The front wheel of a rubber track moves lengthwise to tension the belt. One guide at each end of its shaft carries it inside the frame. The shaft's axis is the datum.

- Shaft: 28.04 mm, standing still, with a vertical 6 mm cross hole in its end to stop it turning.
- A yoke pushes from behind. Its flat face is 168 mm behind the axis, with two 11 mm holes, one above the other, 26 mm apart.
- Rails above and below are 52 mm apart. They extend 123 mm behind the axis and 82 mm in front.
- Between the frame's wall and the wheel's parts there are 21.5 mm.
- Travel: 45.5 mm back and 25 mm forward.
- Load: 17.3 kN of push per guide. Mud and grit.
- 600 a year.

A bar 50 mm high and 20 mm thick suits the space. It has 1 mm of play at each rail and 1.5 mm at the wall, so that grit does not jam it. Bright flat C45 comes with good faces, so it is only sawn to 198 mm and the rest is machined.

The block reaches 168 mm back to the yoke and 30 mm forward of the shaft. At full retreat 107 mm of it still lies between the rails. The shaft's bore is 28.1 mm, and a 6 mm vertical hole takes the locking pin through both.

A slot 108 x 32 mm saves about 0.5 kg per block. The two 9 mm strips left beside it carry 17.3 kN / 360 mm² = 48 MPa. The rear end stays solid for 33 mm, for two M10 threads 19 mm deep. The push goes through the flat end face, so the screws only hold the yoke on.

The part in CadQuery (millimetres):

```python
"""Slide block."""

import math
import cadquery as cq

PITCH = 52.5
LINKS = 80
TREAD = 32
HORN_TOP = -41
SPROCKET_TEETH = 22
SPROCKET_Z = 226
PITCH_R = SPROCKET_TEETH * PITCH / (2 * math.pi)
IDLER_Z = 235
IDLER_D = 280
ROLLER_X = [308 + 240 * k for k in range(5)]
ROLLER_D = 88
ROLLER_Z = TREAD - HORN_TOP + ROLLER_D / 2
TOP_X = 772
TOP_Z = 347
TOP_D = 78
TOP_SINK = 1.2  # the carrier roller lies between two horns
SHAFT_END_D = 28
BLOCK_H, BLOCK_T, BLOCK_NOSE, BLOCK_SCREWS, LOCK_PIN = 50, 20, 30, 26, 6
SEAT_X, SEAT_T = 1053, 10
SPRING_L = 280
YOKE_X = SEAT_X + SEAT_T + SPRING_L
YOKE_T = 15
THREAD_PITCH = {5: 0.8, 6: 1, 8: 1.25, 10: 1.5, 12: 1.75, 14: 2, 20: 2.5}


def tapped(points, d, depth, pitch=None):
    """A blind tapped hole at each location, with its tap drill three pitches deeper."""
    pitch = pitch or THREAD_PITCH[d]
    thread = points.circle(d / 2).extrude(depth)
    drill = points.circle(round(d - pitch + 0.01, 1) / 2).extrude(depth + 3 * pitch)
    return thread.union(drill)


def tangent(a, b):
    """The outward normal, in degrees, of the line that runs anticlockwise from circle a to circle b (x, z, r)."""
    dx, dz = b[0] - a[0], b[1] - a[1]
    return math.degrees(math.atan2(dz, dx) - math.acos((a[2] - b[2]) / math.hypot(dx, dz)))


def cord_line(idler_x):
    """The track's cord line, anticlockwise from the top of the sprocket: (wheel, first angle, last angle, straight after it)."""
    wheels = [(0, SPROCKET_Z, PITCH_R), *[(x, ROLLER_Z, ROLLER_D / 2 - HORN_TOP) for x in (ROLLER_X[0], ROLLER_X[-1])],
              (idler_x, IDLER_Z, IDLER_D / 2 - HORN_TOP), (TOP_X, TOP_Z, TOP_D / 2 - HORN_TOP - TOP_SINK)]
    runs = []
    for before, wheel, after in zip(wheels[-1:] + wheels, wheels, wheels[1:] + wheels[:1]):
        first = tangent(before, wheel) % 360
        straight = math.sqrt(math.dist(wheel[:2], after[:2]) ** 2 - (wheel[2] - after[2]) ** 2)
        runs.append((wheel, first, first + (tangent(wheel, after) - first) % 360, straight))
    return runs


def taut_idler():
    """Where the idler stands when the track is taut."""
    x = 1500
    for _ in range(8):
        x += (PITCH * LINKS - sum(math.radians(b - a) * w[2] + s for w, a, b, s in cord_line(x))) / 2
    return x


IDLER_X = taut_idler()
BLOCK_L = round(IDLER_X - YOKE_X - YOKE_T)
BLOCK_SLOT = ((-BLOCK_L / 2 + 3, 0), BLOCK_L - 60, 32)

openings = (
    cq.Workplane("XY")
    .circle(SHAFT_END_D / 2 + 0.05)
    .pushPoints([BLOCK_SLOT[0]])
    .slot2D(*BLOCK_SLOT[1:])
    .extrude(BLOCK_T, both=True)
)
lock_pin = cq.Workplane("XZ").circle(LOCK_PIN / 2).extrude(BLOCK_H / 2, both=True)
screws = cq.Workplane("YZ", origin=(-BLOCK_L, 0, 0)).pushPoints([(way * BLOCK_SCREWS / 2, 0) for way in (1, -1)])

block = (
    cq.Workplane("XY")
    .box(BLOCK_L + BLOCK_NOSE, BLOCK_H, BLOCK_T)
    .translate(((BLOCK_NOSE - BLOCK_L) / 2, 0, 0))
    .cut(openings)
    .cut(lock_pin)
    .cut(tapped(screws, 10, 19))
)

result = block
```
